On the level discharge of a conveyor, a 500 mm belt slides over a fixed bed between a bend roller and the head pulley. Design that bed.

Measure s the way the belt runs, from the upper knee's corner, and depth from the rails' top, in mm.

- Belt: its back runs 6 deep, with a splice that must not catch. It wanders 3 each way.
- Bend roller: 89 across, axis at s 18.9, 50.5 deep.
- Head pulley: 102 across, axis at s 990, 57 deep.
- Rails: their flanges leave 532 between them, and the bed goes in from above.
- Cross ties: tops 8 deep, with 7 mm holes at s 230 and 790, 256 either side of the centreline.
- Cable gland's nut: 22 across flats, at s 900, 280 left of the centreline, beside the bed.

The goods on it weigh about 6 kg, spread evenly. It runs dry, two shifts, at 5 to 40 °C. 60 a year.

The belt would rub paint off, so the bed is galvanised sheet and stays bare. The ties' tops lie 8 deep and the belt's back 6, which leaves 2 mm for the sheet. That is enough: 59 N of goods, spread over its length, bend it by about 0.6 mm over the 560 mm between the ties. At 1 mm thick it would be eight times that.

It is 528 wide, so it drops in with 2 mm a side. It runs from s 55 to 965, about 7 mm clear of the roller and 4 mm clear of the pulley.

At the roller's end the last 20 mm are folded down by 15°. The edge then lies some 5 mm lower and leads the belt's back and splice on.

No screw head may stand in the belt's way, so M5 studs are pressed in flush from above, in four 5 mm holes, with their nuts under the ties. A shallow notch in the left edge widens the room beside the gland's nut from 3 to 7 mm.

CAD program (build123d, mm):

```python
"""Head bed. y is the brief's s, and -x is left; z = 0 lies on the ties' tops, 8 below the rails' top."""

import math
from build123d import *

NEAR, FAR = -1, 1
SIDES = (NEAR, FAR)
HEAD_L = 990
FLANGE_BOLT_X = 280
HEAD_TIES = [230, 790]
BED_W, BED_T = 528, 2  # a bed drops in between the rails' flanges
BED_STUD_X = 256
BED_LIP, BED_LIP_ANGLE = 20, 15  # turned down where the belt runs on
CORNER_R = 5  # of the bed's four corners
HEAD_BED = (55, HEAD_L - 25)
HEAD_GLAND_S = 900
GLAND_ROOM = 40
CLINCH_STUD_D = 5


def folded(plane, points, t, r=None):
    """Section of folded sheet that lies left of the points; the inside radius is r, or else one thickness."""
    line, r = [Vector(p) for p in points], r or t
    lefts = [Vector(a.Y - b.Y, b.X - a.X).normalized() for a, b in zip(line, line[1:])]
    back = [p + (a + b) * (t / (1 + a.dot(b))) for p, a, b in zip(line, lefts[:1] + lefts, lefts + lefts[-1:])]
    with BuildSketch(plane) as section:
        Polygon(*[(p.X, p.Y) for p in line + back[::-1]], align=None)
        for k in range(1, len(line) - 1):
            inside, outside = (back[k], line[k]) if lefts[k - 1].cross(lefts[k]).Z > 0 else (line[k], back[k])
            fillet(section.vertices().sort_by_distance(inside)[0], r)
            fillet(section.vertices().sort_by_distance(outside)[0], r + t)
    return section.sketch


def sheet_corners(sheet, t):
    """The corners of a folded sheet's blank: the edges that run through its thickness."""
    return sheet.edges().filter_by(GeomType.LINE).filter_by(lambda edge: math.isclose(edge.length, t))


def bed(span, ties):
    """The belt slides on this sheet; the lip leads its back and its splice on."""
    start, end = span
    outline = [(start, -BED_LIP * math.tan(math.radians(BED_LIP_ANGLE))), (start + BED_LIP, 0), (end, 0)]
    with BuildPart() as sheet:
        extrude(folded(Plane.YZ, outline, BED_T), amount=BED_W / 2, both=True)
        fillet(sheet_corners(sheet, BED_T), CORNER_R)
        with Locations(*[(side * BED_STUD_X, s) for side in SIDES for s in ties]):
            Hole(CLINCH_STUD_D / 2)
    return sheet.part


with BuildPart() as sheet:
    add(bed(HEAD_BED, HEAD_TIES))
    with Locations((-FLANGE_BOLT_X, HEAD_GLAND_S)):
        Hole(GLAND_ROOM / 2)  # for the gland's nut

result = sheet.part
```
